- Upper bearing of a wrist gimbal's upright pivot, and seat for the sensor that reads it. 12 a year.
- Datum: the pivot's axis, at the flat underside of the hoop's crown.
- Hoop: 18 mm wide, from 5 mm ahead to 13 mm behind; 2.8 mm thick. M3 countersunk screws come down 6 mm behind, 7.5 mm to each side.
- Pivot shaft: 4.94 mm, turning 50°, 23 N radial.
- The ring it carries has its top 6.7 mm below the datum.
- Roller screws sweep past 4.2 mm below, in rows 10.8 mm behind and 16.8 mm ahead.
- Sensor axis 35 mm behind. Body 16 mm square, 1/4-32 bushing 6.35 mm long, locating peg at 6 mm radius, shaft 15.9 mm. Nut and washer are 2.1 mm thick.
- The sensor's pinion reaches down to 0.4 mm below the datum.

A dry shaft at 23 N needs no bushing if the bracket itself is acetal: 23 / (5 x 6.5) = 0.7 MPa. One milled piece then holds bearing and sensor at a fixed centre distance.

The front part is 3.2 mm thick, which leaves 1 mm over the roller screws. A 7.5 mm boss runs down round the 5 mm bore to 0.2 mm above the ring, and lengthens the bearing to 6.5 mm between the two rows of rollers.

The tail drops by a step to a 4 mm plate whose top is 3.2 mm below the datum. Nut and washer then end 0.7 mm under the pinion; on the front part's level they would hit it.

A lip stands up 0.2 mm ahead of the hoop's front edge. The hoop's screws run into short threaded inserts in 4 mm holes, since acetal this thin holds few threads.

The model, in build123d:

```python
"""Yaw bracket. Lies under the hoop's crown with its lip round the front edge; the upper bearing and the sensor's seat in one.

The origin is the hoop's middle, with X ahead and Z up; the brief's datum lies at x = 4, z = 71.2.
"""

import math
from build123d import *

YAW_AHEAD = 4  # the upright axis lies this far ahead of the hoop's middle
PLATE = 4  # the tail's thickness, and the length in which the boss is drawn
INSERT_D = 4
EDGE = 0.3  # lead-in chamfers
MODULE = 0.5
SECTOR_TEETH = 116
PINION_TEETH = 24


def centres(teeth, pinion=PINION_TEETH):
    return MODULE * (teeth + pinion) / 2


def polar(r, angle, about=(0, 0)):
    return (about[0] + r * math.cos(math.radians(angle)), about[1] + r * math.sin(math.radians(angle)))


SMALL_PEG_R = 6
SMALL_HOLE = 6.4
PEG_HOLE = 1.7
HOOP_WIDTH = 18
HOOP_FLAT = 74
HOOP_SEAT = 71.2
CROWN_SCREWS = [(-2, 7.5), (-2, -7.5)]
YAW_BORE = 5
YAW_PLAY = 0.2
BEARING_Z = 68
BRACKET_WIDTH, BRACKET_TAIL_R, BRACKET_NOSE, BRACKET_STEP, BRACKET_SEAT, YAW_BOSS_D = 26, 10, 17, (-20, -24), 64, 7.5
YAW_SENSOR_X, YAW_LUGS = YAW_AHEAD - centres(SECTOR_TEETH), -90
RING_OUT = 64.5
BASE = (Align.CENTER, Align.CENTER, Align.MIN)


def hull(circles):
    """The outline drawn tight round circles, listed anticlockwise."""
    ways = []
    for (a, ra), (b, rb) in zip(circles, circles[1:] + circles[:1]):
        ways.append(math.degrees(math.atan2(b[1] - a[1], b[0] - a[0]) - math.acos((ra - rb) / math.dist(a, b))))
    with BuildSketch() as outline:
        with BuildLine():
            for k, (centre, r) in enumerate(circles):
                after, r_after = circles[(k + 1) % len(circles)]
                CenterArc(centre, r, ways[k - 1], (ways[k] - ways[k - 1]) % 360)
                Line(polar(r, ways[k], centre), polar(r_after, ways[k], after))
        make_face()
    return outline.sketch


def led_hole(d, depth=None):
    """A hole with a lead-in chamfer, at each of the places in force."""
    CounterSinkHole(d / 2, d / 2 + EDGE, depth, counter_sink_angle=90)


def sensor_holes(at, lugs):
    """A small sensor's bushing and peg: (place, diameter)."""
    return [(at, SMALL_HOLE), (polar(SMALL_PEG_R, lugs, at), PEG_HOLE)]


YAW_BOSS_Z, LIP_X = RING_OUT + YAW_PLAY, HOOP_WIDTH / 2 + 0.2
BRACKET_HOLES = [*sensor_holes((YAW_SENSOR_X, 0), YAW_LUGS), *[(at, INSERT_D) for at in CROWN_SCREWS]]


def bracket_outline():
    front, rear, side = BRACKET_NOSE - 3, -HOOP_WIDTH / 2, BRACKET_WIDTH / 2 - 3
    return hull([((front, -side), 3), ((front, side), 3), ((rear, side), 3), ((YAW_SENSOR_X - 1, 0), BRACKET_TAIL_R), ((rear, -side), 3)])


wide, left = 2 * BRACKET_WIDTH, (Align.MAX, Align.CENTER, Align.MIN)
with BuildPart() as bracket:
    extrude(Plane.XY.offset(BRACKET_SEAT) * bracket_outline(), amount=HOOP_FLAT - BRACKET_SEAT, dir=(0, 0, 1))
    with Locations((LIP_X, 0, HOOP_SEAT), (BRACKET_STEP[1], 0, BRACKET_SEAT + PLATE)):
        Box(2 * wide, wide, 10, align=left, mode=Mode.SUBTRACT)
    with Locations((BRACKET_STEP[0], 0, BEARING_Z)):
        Box(2 * wide, wide, 10, align=(Align.MIN, Align.CENTER, Align.MAX), mode=Mode.SUBTRACT)
    with Locations((YAW_AHEAD, 0, YAW_BOSS_Z)):
        Cylinder(YAW_BOSS_D / 2, PLATE, align=BASE)
    with Locations((YAW_AHEAD, 0, HOOP_SEAT)):
        led_hole(YAW_BORE)
    for at, d in BRACKET_HOLES:
        with Locations((*at, BRACKET_SEAT)):
            Hole(d / 2)

result = bracket.part
```
